The fin of a model aircraft stands on two 8 mm tubes, 95 mm apart along the centre line, which pass through the pod's top and need a second hold 53 mm lower. That hold is this part. It rests on two 6 mm tubes that run fore and aft, 22 mm either side of the centre, and ends in front at a cross frame 17 mm ahead of the front fin tube's centre. That frame is open from the tops of the 6 mm tubes upward. Behind, a servo is lifted out, so the part may reach at most 15 mm behind the rear fin tube's centre. A side wind on the fin presses the two tubes sideways here with about 40 N together. It is dry inside, and two are needed a year.

Side load on the two tubes lies in the plane of a flat plate, so a plate on the fore-and-aft tubes is enough. I cut it by laser from 3 mm plywood. Each fin tube presses with about 20 N on 8 x 3 mm, less than 1 MPa.

The plate is 50 mm wide, to the outer sides of the tubes it lies on, and 124 mm long. In front it ends level with the cross frame's rear face, but finds no wood there to butt on. So it is glued along both 6 mm tubes: 40 N on two beads of 124 x 1 mm is under 0.2 MPa, little for epoxy. At the rear it stops 12 mm behind the rear fin tube's centre, clear of the servo's way out. The holes are 8.1 mm, for a glued fit.

Between the holes a 30 x 70 mm window saves about 4 g. It leaves 8.4 mm of wood to each hole and 10 mm along each side, which lies over the supporting tubes.

The part in CadQuery (millimetres):

```python
"""Fin deck. x = 0 is the centre line; y runs forward, from 150 mm behind the rear fin tube's centre."""

import cadquery as cq

PLY = 3
GLUE = 0.1  # play of a glued slot or hole
FORMER_YS = (75, 262, 349, 446, 536)
LONGERON_D = 6
UPPER_LONGERON = (22, 45)
DECK_Y = 138
POST_D = 8
POST_YS = (150, 245)

deck = cq.Workplane("XY", origin=(0, DECK_Y, 0)).box(
    2 * UPPER_LONGERON[0] + LONGERON_D, FORMER_YS[1] - DECK_Y, PLY, centered=(True, False, True)
)
posts = (
    cq.Workplane("XY")
    .pushPoints([(0, y) for y in POST_YS])
    .circle((POST_D + GLUE) / 2)
    .extrude(PLY, both=True)
)
window = (
    cq.Workplane("XY", origin=(0, sum(POST_YS) / 2, 0))
    .box(30, 70, 2 * PLY)
    .edges("|Z")
    .fillet(5)
)

result = deck.cut(posts).cut(window)
```
